- Pulls a copper wire, 1 to 25 mm², against the back of a fixed copper tail when its screw is turned.
- Datum: the tail's front face, on the screw's axis. The tail is 9 wide and 1.2 thick.
- Screw: M5 x 0.8. Its tip stays on the datum and turns; the part travels forward along it.
- Torque 2.5 N m, which gives 2,500 N of clamping.
- Guide pocket: 15 wide, 9.6 high, from 14.6 behind the datum to 11.4 ahead.
- The wire comes in lengthwise along the tail, through a mouth 7.2 square, from 1.1 to 8.3 behind the datum. As the part moves forward, no wire may slip in behind it.
- Indoor air; 300,000 a year.

At 2,500 N the thread decides the form. One layer of 2 mm strip would hold 2.5 turns of M5, so the folded strip overlaps itself at the front: 4 mm and five turns. It is stamped and folded from DC01, threaded through both laps, then case-hardened and zinc plated.

Inside it is 10.6 mm wide, which passes the 9 mm tail. Outside it is 14.6 x 9 mm, so the pocket stops it from turning with the screw. It opens 7.2 mm behind the tail and closes fully in 7.2/0.8 = nine turns. Closed, its front is 11.25 mm ahead, inside the 11.4 mm allowed.

An apron, 7.2 mm wide and 6 mm long, is bent back from the floor. It follows the rising floor and shuts all but 1.1 mm of the mouth. The corners beside it are relieved for the bend, which leaves 2 x 6 mm in each side: 1,250/12 = 104 MPa in tension.

Bending asks more. Beside the apron the floor is 6 mm wide and 2 mm thick, and 1,250 N crosses the 2.7 mm from the apron's edge to the middle of the side. That makes 3,375 N mm. The sides are as thin as the floor and longer, so the corners give and most of this falls on the apron's edge. If all of it does, the floor sees 3,375/4 = 840 MPa there. Soft DC01 yields at 280 MPa or less, so the hardened case has to carry the load. If it is 0.3 mm deep on both faces, it does so alone at 3,375/(1.7 x 1.8) = 1,100 MPa, and a case of 550 HV bears over 1,300 MPa. The drawing must call for that depth and hardness.

The part in CadQuery (millimetres):

```python
"""Terminal cage. Its origin is where the screw's tip bears on the clip's tail."""

import cadquery as cq

PITCH = 27
SCREW_D = 5
CLIP_T = 1.2
CAGE_T, CAGE_R, CAGE_W, CAGE_H, CAGE_OPEN, APRON = 2, 1, 10.6, 9, 7.2, 6
THROAT = 7.2
CAGE_BACK = CLIP_T + CAGE_OPEN  # inner face of the floor
CAGE_X = CAGE_W / 2 + CAGE_T
CAGE_LAPS = (0, -CAGE_T - 0.05)  # inner faces of the two laps
APRON_ROOT = CAGE_H / 2 - CAGE_T - CAGE_R

# The cage is one strip, bent round until its ends lap under the screw
cage = (
    cq.Workplane("XY")
    .polyline([
        (CAGE_W / 2 - CAGE_R, CAGE_LAPS[0] - CAGE_T),
        (-CAGE_X, CAGE_LAPS[0] - CAGE_T),
        (-CAGE_X, CAGE_BACK + CAGE_T),
        (CAGE_X, CAGE_BACK + CAGE_T),
        (CAGE_X, CAGE_LAPS[1] - CAGE_T),
        (-CAGE_W / 2, CAGE_LAPS[1] - CAGE_T),
        (-CAGE_W / 2, CAGE_LAPS[1]),
        (CAGE_W / 2, CAGE_LAPS[1]),
        (CAGE_W / 2, CAGE_BACK),
        (-CAGE_W / 2, CAGE_BACK),
        (-CAGE_W / 2, CAGE_LAPS[0]),
        (CAGE_W / 2 - CAGE_R, CAGE_LAPS[0]),
    ])
    .close()
    .extrude(CAGE_H / 2, both=True)
    .edges("|Z and (<X or >X)")
    .fillet(CAGE_R + CAGE_T)
)
for x, y in [
    (CAGE_W / 2, CAGE_LAPS[1]),
    (CAGE_W / 2, CAGE_BACK),
    (-CAGE_W / 2, CAGE_BACK),
    (-CAGE_W / 2, CAGE_LAPS[0]),
]:
    cage = cage.edges(cq.selectors.NearestToPointSelector((x, y, 0))).fillet(CAGE_R)

# An apron, bent back from the floor between relieved corners, shuts the wire mouth behind the rising cage
relief = cq.Workplane("XY", origin=(0, CAGE_BACK - CAGE_R, APRON_ROOT)).box(
    PITCH, 2 * CAGE_T, CAGE_H, centered=(True, False, False)
)
apron = (
    cq.Workplane("YZ")
    .polyline([
        (CAGE_BACK, 0),
        (CAGE_BACK, CAGE_H / 2),
        (CAGE_BACK + APRON, CAGE_H / 2),
        (CAGE_BACK + APRON, CAGE_H / 2 - CAGE_T),
        (CAGE_BACK + CAGE_T, CAGE_H / 2 - CAGE_T),
        (CAGE_BACK + CAGE_T, 0),
    ])
    .close()
    .extrude(THROAT / 2, both=True)
    .edges(cq.selectors.NearestToPointSelector((0, CAGE_BACK, CAGE_H / 2)))
    .fillet(CAGE_R + CAGE_T)
    .edges(cq.selectors.NearestToPointSelector((0, CAGE_BACK + CAGE_T, CAGE_H / 2 - CAGE_T)))
    .fillet(CAGE_R)
)

# M5 through both laps: five turns in case-hardened steel
screw_hole = cq.Workplane("XZ").workplane(offset=-1).circle(SCREW_D / 2).extrude(3 * CAGE_T)

result = cage.cut(relief).union(apron).cut(screw_hole)
```
